At each end of a linear motor stage the floor is open to screws and hex keys, right under moving magnets. This plate protects it; the same piece, turned round, serves the other end.

Datum: stage centre; x along travel, z up from the recess floor. This end lies toward -x.

- Recess: 46 mm wide as far as x = -40, then flaring 33 degrees a side to x = -50.5; corners R3.5.
- Coil block: 63 × 41.5 mm, corners R11.5, centred on the datum.
- Mounting screws: 8 mm bores at (-37.5, ±24.25), lengthened 1.5 mm across, to stay open.
- M2 threads at (-32.3, 18.7), (-37.5, 7) and (-47, -19.5).
- Magnets pass at z = 2.8.
- 800 a year.

Magnets sweep close above, so the plate must not be attracted and should raise little eddy-current drag. Stainless 316 is non-magnetic and has some fourteen times the resistivity of 7075 aluminium. It is also hard enough for a slipped key.

It is a flat laser-cut blank, 1.9 mm thick, which leaves 0.9 mm under the magnets. Three countersunk M2 screws keep the top flush.

The outline follows the flared recess with 0.5 mm of play at the sides and the end. A scoop clears the coil block by 0.5 mm, and two ears reach on beside it to x = -28. One ear takes a screw, and the three screws are spread diagonally over the plate. The mounting bores bite notches out of both side edges, so the bolts can be reached with the plate in place.

The part in build123d (millimetres):

```python
"""Floor cover."""

from math import radians, tan
from build123d import *

OPEN = 62  # a bound well beyond the plate's edges
POCKET_R = 3.5
SHEET = 1.9
M2_CLEAR, M2_SINK = 2.4, 4.5
SIDES = (1, -1)


def four(x, y):
    return [(x, y), (-x, y), (-x, -y), (x, -y)]


FLOOR_Y = 23
FLARE_X = 40
FLARE_ANGLE = 33
MOUNTS = four(75 / 2, 50 / 2)
MOUNT_BORE = 8
MOUNT_SLOT = 1.5  # each bore is lengthened this much toward the middle
MOUNT_SLOTS = four(MOUNTS[0][0], MOUNTS[0][1] - MOUNT_SLOT / 2)
POLE = 12
COIL_XS = [i * POLE * 5 / 3 for i in (-1, 0, 1)]
COIL_L = 38
COIL_W = 19.5
FRAME_PLAY = 0.15
FRAME_WALL = 1.6
COVER_END, COVER_EAR, COVER_PLAY = 50, 28, 0.5
COVER_HOLES = [(-32.3, 18.7), (-37.5, 7), (-47, -19.5)]


def patch(x0, x1, y0, y1, radius=0):
    with BuildSketch() as plan:
        with Locations(((x0 + x1) / 2, (y0 + y1) / 2)):
            Rectangle(abs(x1 - x0), abs(y1 - y0))
        if radius:
            fillet(plan.vertices(), radius)
    return plan.sketch


def floor_plan(end=OPEN, inset=0):
    """The recess, flaring toward both ends, with its sides drawn in by inset."""
    waist = FLOOR_Y - inset
    mouth = waist + (end - FLARE_X) * tan(radians(FLARE_ANGLE))
    half = [(FLARE_X, -waist), (end, -mouth), (end, mouth), (FLARE_X, waist)]
    with BuildSketch() as plan:
        Polygon(*[(s * x, s * y) for s in SIDES for x, y in half], align=None)
        fillet([v for v in plan.vertices() if abs(v.X) > FLARE_X + 1], POCKET_R - inset)
    return plan.sketch


def coil_plan(grow):
    """The three coils together, grown all round."""
    with BuildSketch() as plan:
        RectangleRounded(2 * (COIL_XS[-1] + grow) + COIL_W, COIL_L + 2 * grow, COIL_W / 2 + grow)
    return plan.sketch


def mounts_plan(width):
    with BuildSketch() as plan:
        with Locations(*MOUNT_SLOTS):
            SlotCenterToCenter(MOUNT_SLOT, width, rotation=90)
    return plan.sketch


def sunk_plate(plan, holes):
    """A piece of sheet, countersunk from above for M2 screws."""
    with BuildPart() as plate:
        extrude(plan, SHEET)
        with Locations(*[(x, y, SHEET) for x, y in holes]):
            CounterSinkHole(M2_CLEAR / 2, M2_SINK / 2, counter_sink_angle=90)
    return plate.part


with BuildSketch() as plan:
    add(floor_plan(COVER_END, COVER_PLAY))
    add(patch(-OPEN, -COVER_EAR, -OPEN, OPEN), mode=Mode.INTERSECT)
    add(coil_plan(FRAME_PLAY + FRAME_WALL + COVER_PLAY), mode=Mode.SUBTRACT)
    add(mounts_plan(MOUNT_BORE), mode=Mode.SUBTRACT)

result = sunk_plate(plan.sketch, COVER_HOLES)
```
